When a valve actuator is overloaded, its hand worm slides along its axis. We need a small upright shaft that turns this slide into rotation and works two switches: about 1 mm of slide should trip one, and 2.4 mm either way is the limit. The worm may also spin at any time.

Heights are from the worm's axis. The worm has a collar of 10 mm radius, with a groove round it 3.6 mm wide and down to 6 mm radius. The housing's upright bore, 12 mm across, has its axis 4 mm to the side of the worm's. It widens to 14.5 mm between 51 and 54 mm. A plate with an 8.5 mm hole covers it from 54 to 58 mm, fitted after the shaft.

Two cams with 8.05 mm bores, each set to its own angle, go between 58.5 and 79.1 mm. Only the switches' light rollers load them. Sealed, greased housing, -30 to 70 °C; 3,000 yearly.

The slide is taken up by a crank pin of 3.5 mm in the worm's groove, with 0.05 mm of play on each side. The pin stands 4 mm off the shaft's axis, so at rest it is straight above the worm. A slide of 1 mm turns the shaft by asin(1/4) = 14.5°, less the play, and 2.4 mm turns it by 37°. The pin ends 0.5 mm above the groove's floor, and the shaft's end face clears the collar by 0.5 mm, so the worm spins freely.

The body is 11.95 mm across and runs about 40 mm in the housing's bore, which keeps it upright without a bush. A 14 mm collar hangs in the wider part of the bore, and the plate holds it down with 0.3 mm of play. Above, the shaft is a plain 8 mm round, so each cam can be clamped at any angle.

The pin lies wholly inside the shaft's 11.6 mm end. The piece is therefore turned from round bar, and the pin milled out of it. 303 cuts freely and needs no coating.

The model, in OpenSCAD:

```openscad
// Torque shaft, upright on its own axis. z = 0 lies 50 mm (HAND_Z) below the worm's axis.

$fn = 96;

RUN = 0.05;
DECK_Z = 104;
DECK_T = 4;
HAND_Z = 50;
SHAFT_D = 8;
CRANK = 4;
CRANK_PIN = 3.5;
TORQUE_D = 12;
TORQUE_COLLAR = 14;
TORQUE_FOOT = 60.5;
DECK_TOP = DECK_Z + DECK_T;
SWITCH_H = 10.3;
LINER_T = 0.5;
eps = 0.01;

TORQUE_TOP = DECK_TOP + LINER_T + 2 * SWITCH_H + 1;
CRANK_Z = HAND_Z + 6.5;
TORQUE_SHAFT = [
    [5.8, TORQUE_FOOT],
    [(TORQUE_D - RUN) / 2, TORQUE_FOOT + 0.7],
    [(TORQUE_D - RUN) / 2, DECK_Z - 3],
    [TORQUE_COLLAR / 2, DECK_Z - 3],
    [TORQUE_COLLAR / 2, DECK_Z - 0.3],
    [SHAFT_D / 2, DECK_Z - 0.3],
    [SHAFT_D / 2, TORQUE_TOP - 0.5],
    [SHAFT_D / 2 - 0.5, TORQUE_TOP]
];

// Revolves (r, z) points about z, closed along the axis.
module shaft(profile) {
    rotate_extrude()
        polygon(concat(
            [[0, profile[0][1]]],
            profile,
            [[0, profile[len(profile) - 1][1]]]
        ));
}

union() {
    shaft(TORQUE_SHAFT);

    // Crank pin
    translate([CRANK, 0, CRANK_Z])
        cylinder(d = CRANK_PIN, h = TORQUE_FOOT - CRANK_Z + eps);
}
```
